A flat lithium cell lies loose in a plastic tub under a toy drone and must not rattle. This part fills the gap beneath it. Datum: the centre of the tub's floor.

- The floor is flat over about 25 × 36 mm. Air slots cross it from 12.3 mm either side of the centre, along its length, and must stay open.
- The cell is 25 × 37 mm, weighs 12.5 g, and its underside lies 2.05 mm above the floor. Fixed stops hold it from above.
- The cell may swell with age and must not be crushed.
- The part stays in the tub when the cell is changed.
- It should add almost no mass. 200,000 a year.

The gap is 2.05 mm, and the part has to press lightly now and still give way later. Soft foam 3 mm thick does both: it is squeezed by about a third when the cell goes in, and has thickness left for swelling.

A pad of 16 × 20 mm sits under the middle of the cell. It ends 10 mm from the centre, so it stays 2.3 mm clear of the air slots. The corners are rounded to 1 mm.

The foam comes as sheet with adhesive on one face and is die-cut, since the outline is flat. The adhesive holds it to the tub, and the bare face lets the cell lift out.

The model, in FreeCAD:

```python
"""Battery pad."""

import FreeCAD as App
import Part
from FreeCAD import Vector

CELL_PAD = (16, 20, 3)  # soft foam, squeezed by a third: it holds the loose cell up against the fixed stops, and gives as the cell swells
FOAM_CORNER = 1


def foam_pad(width, length, thickness):
    pad = Part.makeBox(width, length, thickness, Vector(-width / 2, -length / 2, 0))
    corners = [e for e in pad.Edges if e.BoundBox.ZLength > thickness / 2]
    return pad.makeFillet(FOAM_CORNER, corners)


result = foam_pad(*CELL_PAD)
Part.show(result)
```
